This part holds one motor of a quadcopter out from the body, and it is what breaks in a crash. Positions are from the craft's centre, x right, y forward, for the front right corner; the others mirror it.

The motor stands on top at (111.5, 96.5). It takes four M3 screws from below, on a 19 mm circle, at 45 degrees to the line of the arm, which lies 34 degrees off x. A 5.7 mm screw head hangs 0.4 mm below the motor's face and must be reached with a key. The rotor is 33.6 mm across. Three 2.2 mm leads run inward.

Two plates grip the root from 107 mm inward of the motor, with M3 screws at (19.1, 34.2) and (9.0, 26.7). A 5.7 mm screw head sits between the plates at (10, 36). A board ends at y = 21.5, and the opposite arm starts at x = 0.

Thrust is 23 N upward. The arm must slide out with the body closed. 12,000 a year.

Stiffness for little weight, and cheap replacement, point to a flat piece routed from 5 mm T700 carbon-epoxy laminate. With no features on either face but equal lead-ins, it can be turned over, so one shape serves all four corners.

The beam is 10.5 mm wide, enough for three leads side by side. At 23 N it bends 1.6 mm over its free 107 mm. The root widens to 13.2 mm; at the first screw 10.1 mm remains beside the hole, and 23 N x 111.5 mm gives 61 MPa.

The two root holes are 3.1 mm, to locate the arm closely. One side of the root is cut back to 3.4 mm from the axis, so that it slides past the neighbouring screw head with 0.35 mm to spare. The heel is cut along the craft's centre line and butts on the opposite arm.

An 8 mm opening under the motor passes the key. The pointed tip reaches 26 mm beyond the motor axis, 9 mm past the rotor, and takes knocks that would otherwise reach it.

The model, in FreeCAD:

```python
"""Arm, as it lies at the front right. The origin is on the motor's axis at the arm's underside; x runs outward along the arm, z up."""

import math
import FreeCAD as App
import Part
from FreeCAD import Vector

MOTOR_X, MOTOR_Y = 111.5, 96.5
ARM_ANGLE = 34
ARM_T = 5
M3_CLEAR, M2_CLEAR, M3_CLOSE = 3.2, 2.2, 3.1  # the arms' screws locate them in close holes
LEAD_IN = 0.3
ARM_W, ROOT_W, ARM_TIP = 10.5, 13.2, 27.5
ARM_SCREWS = ((-111.5, 0), (-124, -0.6))  # along and across the arm from the motor axis
ROOT_RELIEF = 3.4  # the root slides out past the head of the standoff's screw
ROOT_Y = 22.5
ROOT_GAP = 0.05  # the left and right roots butt on the centre line
MOTOR_CIRCLE, MOTOR_OPENING = 19, 8  # standard motor face: 4 x M3 on a 19 mm circle


def rounded(corners):
    """A flat face through corners (x, y, radius)."""
    arcs = []
    for before, (x, y, r), after in zip(corners[-1:] + corners[:-1], corners, corners[1:] + corners[:1]):
        at = Vector(x, y, 0)
        a, b = ((Vector(p[0], p[1], 0) - at).normalize() for p in (before, after))
        half = math.acos(a.dot(b)) / 2
        arcs.append((at + a * (r / math.tan(half)), at + (a + b).normalize() * (r / math.sin(half) - r), at + b * (r / math.tan(half))))
    edges = []
    for (start, middle, end), following in zip(arcs, arcs[1:] + arcs[:1]):
        edges.append(Part.Arc(start, middle, end).toShape())
        edges.append(Part.makeLine(end, following[0]))
    return Part.Face(Part.Wire(edges))


def flipped(corners, sx=1, sy=1):
    return [(sx * x, sy * y, r) for x, y, r in corners]


def pair(x, y):
    return [(-x, y), (x, y)]


def four(x, y):
    return pair(x, y) + pair(x, -y)


def from_arm(u, v=0):
    """A place on the front right arm (u outward from the motor, v across) in the frame's plan."""
    c, s = math.cos(math.radians(ARM_ANGLE)), math.sin(math.radians(ARM_ANGLE))
    return MOTOR_X + u * c - v * s, MOTOR_Y + u * s + v * c


def to_arm(x, y):
    c, s = math.cos(math.radians(ARM_ANGLE)), math.sin(math.radians(ARM_ANGLE))
    return (x - MOTOR_X) * c + (y - MOTOR_Y) * s, (y - MOTOR_Y) * c - (x - MOTOR_X) * s


MOTOR_HOLES = four(MOTOR_CIRCLE / 2 * math.sqrt(0.5), MOTOR_CIRCLE / 2 * math.sqrt(0.5))


def screw_mouths(plate):
    """The rims of a plate's screw holes, on both faces."""
    return [e for e in plate.Edges if isinstance(e.Curve, Part.Circle) and len(e.Vertexes) == 1 and round(2 * e.Curve.Radius, 2) in (M2_CLEAR, M3_CLOSE, M3_CLEAR)]


w, root = ARM_W / 2, ROOT_W / 2
pad = [(-27, w, 30), (-13, 8.5, 6), (-10, 11.3, 3), (-4.5, 11.3, 4), (0, 10, 5), (4.5, 11.3, 4), (10, 11.3, 3), (12, 8.8, 2), (22.5, 5, 8)]
heel = (ROOT_GAP - from_arm(0, ROOT_RELIEF)[0]) / math.cos(math.radians(ARM_ANGLE))
butt = [(-113.8, root, 0.8), (-115.6, ROOT_RELIEF, 3), (heel, ROOT_RELIEF, 0.8), (*to_arm(ROOT_GAP, ROOT_Y), 1), (*to_arm(13.5, ROOT_Y), 4)]
outline = [(-111, root, 10), (-104.5, w, 5), *pad, (ARM_TIP, 0, 4), *flipped(pad[::-1], sy=-1), (-104.5, -w, 5), (-111, -root, 10), *butt[::-1]]

arm = rounded(outline).extrude(Vector(0, 0, ARM_T))
cutters = [rounded([(13.5, -5.2, 1.5), (24.5, 0, 1.5), (13.5, 5.2, 1.5)]).extrude(Vector(0, 0, ARM_T))]  # window in the guard tip
cutters.append(Part.makeCylinder(MOTOR_OPENING / 2, ARM_T))
cutters += [Part.makeCylinder(M3_CLEAR / 2, ARM_T, Vector(x, y, 0)) for x, y in MOTOR_HOLES]
cutters += [Part.makeCylinder(M3_CLOSE / 2, ARM_T, Vector(x, y, 0)) for x, y in ARM_SCREWS]
arm = arm.cut(cutters)
arm = arm.makeChamfer(LEAD_IN, screw_mouths(arm))

result = arm
Part.show(result)
```
